Inside a diffusion pump, a stack of thin aluminium jets stands on the boiler floor. It is lowered from half a metre above, where the fitter cannot see its foot. Three of these locators must catch it and hold its position.

Heights are from the floor's top.
- Floor: 304L, with a blind hole for each locator, 4.0 mm in diameter and 4.5 mm deep, with a drilled end below that.
- Jet foot: a 1.2 mm wall that rests on the floor. Over each locator it has a round notch, 7.7 mm wide at the floor, 9 mm at its widest and 6.8 mm high.
- The foot may shift by 0.5 mm at most along the wall at each notch, and its weight must stay on the floor.
- Silicone oil at 220 °C, high vacuum; no gas may stay trapped.
- 900 a year.

The stack comes down blind, so the peg is pointed. From a 7 mm base it tapers to 2.5 mm at its tip, and the notch finds it with more than 2 mm to spare each side.

At the floor, the 7 mm base leaves about 0.35 mm each side in the 7.7 mm notch. The peg is 6 mm high under a 6.8 mm notch, so the jets rest on the floor and not on it.

A 4.02 mm shank is pressed 4 mm deep into the hole. The peg is turned from 304L like the floor; both expand alike at 220 °C and the grip stays. The 7 mm shoulder sets the depth.

The shank is turned to s6, 4.019 to 4.027 mm, and the floor's designer is asked for holes reamed to between 4.00 and 4.01 mm. The interference is then 0.009 to 0.027 mm, and an ordinary press fit of this size, H7/s6, ends at 0.027 mm. A 4.04 mm shank would have 0.04 mm, 1% of the diameter; soft 304L in 304L may then gall and stick before the shoulder is down.

Half a millimetre of the hole and its drilled end remain open below the shank. A 1.5 mm hole through the whole peg lets that pocket pump out.

The model, in CadQuery:

```python
"""Jet peg."""

import cadquery as cq

PEG_D = 4
PEG_L = 4
PEG_CONE_D = 7
PEG_CONE_H = 6
VENT_D = 1.5
PRESS = 0.02  # interference of the shank in its hole, on the diameter


def turned(*points):
    return cq.Workplane("XZ").polyline(points).close().revolve(360, (0, 0, 0), (0, 1, 0))


r, vent = (PEG_D + PRESS) / 2, VENT_D / 2

result = turned((vent, -PEG_L), (r - 0.2, -PEG_L), (r, 0.5 - PEG_L), (r, 0), (PEG_CONE_D / 2, 0), (PEG_CONE_D / 2, 1),
                (vent + 0.5, PEG_CONE_H), (vent, PEG_CONE_H))
```
